- The rear wall of a low stand that carries a water monitor on a robot's sloping nose deck.
- Datum: the underside of the stand's level top plate.
- The deck is 24.4 mm below the datum at the wall's rear face, and falls forward by 10°.
- The stand's side walls leave 200 mm between them.
- Load: 1.6 kN of recoil, 155 mm above the deck on a base 205 mm long, with part of the monitor's weight: about 1.5 kN down on this wall.
- Spray and rain run down the deck and must not collect under the stand.
- All neighbours are mild steel. 100 a year.

This wall closes a box, so it is a flat plate, 200 × 24.4 mm, welded to the top and the deck between the side walls. S235 matches the neighbours and takes the same paint.

Water needs a way through. A slit 140 mm long and 5 mm high is cut into the lower edge, with 2 mm corner radii. It leaves a foot 30 mm wide at each end. On the two feet, 1.5 kN over 60 × 5 mm is 5 MPa, so 5 mm plate is chosen for easy welding and not for strength.

The lower edge is cut square. Over 5 mm of thickness the deck falls only 0.9 mm, and the edge touches it along the rear face, where the weld runs, so no bevel is needed. Laser cutting gives the outline and the slit in one pass.

CAD program (build123d, mm):

```python
"""Stand back, drawn lying down: up is +y, the top edge lies on the datum at y = 0, and the rear face is z = 5. DECK_Z and STAND_Z are heights above the ground."""

import math
from functools import cache
from build123d import *

DECK_Z = 355
SEAM_Y = 142  # the level deck ends here, fore and aft
NOSE_SLOPE = 10
STAND_W, STAND_Y, STAND_Z, STAND_T, STAND_WALL = 210, (218, 428), 376, 10, 5
STAND_SLIT = (140, 5)  # lets water run through under the stand


def sin(a):
    return math.sin(math.radians(a))


def tan(a):
    return math.tan(math.radians(a))


def path(points, close=True):
    """Edges through (x, y). A third number chamfers that corner, or rounds it if negative; ("arc", x, y) is the middle of an arc."""
    spots = [Vector(*p[1:]) if p[0] == "arc" else Vector(*p[:2]) for p in points]
    run = []
    for k, (p, here) in enumerate(zip(points, spots)):
        if p[0] == "arc" or len(p) == 2:
            run.append((here, p[0] == "arc"))
            continue
        back, ahead = (spots[k - 1] - here).normalized(), (spots[(k + 1) % len(spots)] - here).normalized()
        half = back.get_angle(ahead) / 2
        leg = p[2] if p[2] > 0 else -p[2] / tan(half)
        middle = [(here - (back + ahead).normalized() * p[2] * (1 / sin(half) - 1), True)] if p[2] < 0 else []
        run += [(here + back * leg, False), *middle, (here + ahead * leg, False)]
    run += run[:close]
    edges = []
    for k, (here, on_arc) in enumerate(run[:-1]):
        if on_arc:
            edges.append(Edge.make_three_point_arc(run[k - 1][0], here, run[k + 1][0]))
        elif not run[k + 1][1] and (run[k + 1][0] - here).length > 1e-6:
            edges.append(Edge.make_line(here, run[k + 1][0]))
    return Wire(edges)


def outline(points):
    face = Face(path(points))
    return face if face.normal_at().Z > 0 else -face


def slab(w, h, r, at=(0, 0)):
    return outline([(at[0] + i * w / 2, at[1] + j * h / 2, -r) for i, j in ((-1, -1), (1, -1), (1, 1), (-1, 1))])


def pad(face, z0, z1, at=Location(), mode=Mode.ADD):
    extrude(at * Pos(0, 0, z0) * face, z1 - z0, dir=Plane(at).z_dir, mode=mode)


def pocket(face, z0, z1, at=Location()):
    pad(face, z0, z1, at, Mode.SUBTRACT)


STAND_UNDER = STAND_Z - STAND_T


def nose_z(y):
    return DECK_Z - (y - SEAM_Y) * tan(NOSE_SLOPE)


def stand_end(y):
    high = STAND_UNDER - nose_z(y)
    with BuildPart() as plate:
        Box(STAND_W - 2 * STAND_WALL, high, STAND_WALL, align=(Align.CENTER, Align.MAX, Align.MIN))
        pocket(slab(STAND_SLIT[0], 2 * STAND_SLIT[1], 2, (0, -high)), 0, STAND_WALL)
    return plate.part


@cache
def make_stand_back():
    return stand_end(STAND_Y[0])


result = make_stand_back()
```
